- Job: one of two supports that carry the floor beam of a bag palletizer and tie it to the concrete.
- Datum: the middle of its length and width.
- Above: the beam's sole, 140 mm over the floor, with eight M16 bolts at ±275 and ±325 mm along, ±42 mm across.
- Inside each end: a tapped plate 124 wide and 15 thick directly under the top, 250 to 350 mm from the middle, and a pad 124 wide and 12 thick on the bottom, 150 to 350 mm out. Wherever they cover one of the tube's anchor or socket holes, they have the same hole in line with it.
- Below: M16 floor anchors, at least 130 mm apart, tightened before the beam is set down.
- On one side: a rating plate with four M4 screws, 68 x 56 mm apart, centred 250 mm out.
- Load: 7.2 kN down, about 2.5 kN m of tipping along its length; when the column hits an end stop, 7.5 kN across it and about 8 kN up or down besides.
- Dusty hall.
- 120 a year.

The sole's height and the plates inside call for a hollow section, so I saw 710 mm from 140 x 140 x 5 square tube in S235 and drill it. No welding is needed to make the section.

Four anchors stand on the middle line at ±170 and ±300 mm, which gives exactly the 130 mm spacing and keeps the outer pair near the ends, where tipping pulls hardest. With 600 mm between the outer anchors, 2.5 kN m becomes about 4.2 kN.

Each anchor has a 17.5 mm hole in the bottom and a 40 mm hole straight above it. A 30 mm washer and the socket for a 24 mm nut pass through, so the anchors are tightened from above. The outer 40 mm holes sit between the beam's bolts and leave 20 mm of steel to each.

One side also has a 40 mm hole near an end and the four small holes for the rating plate.

The model, in FreeCAD:

```python
"""Riser."""

import FreeCAD as App
import Part
from FreeCAD import Vector

Y, Z = Vector(0, 1, 0), Vector(0, 0, 1)


def corners(a, b, x=0, y=0):
    """Four points, a and b to each side of (x, y)."""
    return [(x + i * a, y + j * b) for i in (-1, 1) for j in (-1, 1)]


CLEAR = {4: 4.5, 5: 5.5, 6: 6.6, 8: 9, 10: 11, 12: 13.5, 16: 17.5}  # ISO 273, medium
RISER_W = 140
RISER_WALL = 5
RISER_L = 710
RISER_X = 65
RISER_BOLTS = [(x, y) for x in (-325, -275, 275, 325) for y in (-42, 42)]
ANCHOR_XS, SOCKET_HOLE = (170, 300), 40  # M16 floor anchors to each side, drilled and tightened through the top before the beam goes on
RISER_EYE, RISER_EYE_AT = 40, (-280, 40)
RATING_X = 315
RATING_HOLES = corners(34, 28)


def bore(points, way, d, depth):
    """Holes from each point along way."""
    return [Part.makeCylinder(d / 2, depth, Vector(*p), way) for p in points]


def rounded_bar(w, h, length, r):
    """A bar along x, centred, its long edges rounded."""
    bar = Part.makeBox(length, w, h, Vector(-length / 2, -w / 2, -h / 2))
    return bar.makeFillet(r, [e for e in bar.Edges if e.BoundBox.XLength > length / 2])


def box_tube(w, h, wall, length):
    """A rectangular tube along x."""
    outer = rounded_bar(w, h, length, 1.5 * wall)
    inner = rounded_bar(w - 2 * wall, h - 2 * wall, length, 0.5 * wall)
    return outer.cut(inner)


def make_riser():
    riser = box_tube(RISER_W, RISER_W, RISER_WALL, RISER_L)
    holes = bore([(x, y, RISER_W / 2) for x, y in RISER_BOLTS], -Z, CLEAR[16], RISER_WALL)
    anchors = [s * x for s in (-1, 1) for x in ANCHOR_XS]
    holes += bore([(x, 0, -RISER_W / 2) for x in anchors], Z, CLEAR[16], RISER_WALL)
    holes += bore([(x, 0, RISER_W / 2) for x in anchors], -Z, SOCKET_HOLE, RISER_WALL)
    holes += bore([(RISER_EYE_AT[0], -RISER_W / 2, RISER_EYE_AT[1])], Y, RISER_EYE, RISER_WALL)
    holes += bore([(RATING_X - RISER_X + x, -RISER_W / 2, z) for x, z in RATING_HOLES], Y, 4, RISER_WALL)
    return riser.cut(holes)


result = make_riser()
Part.show(result)
```
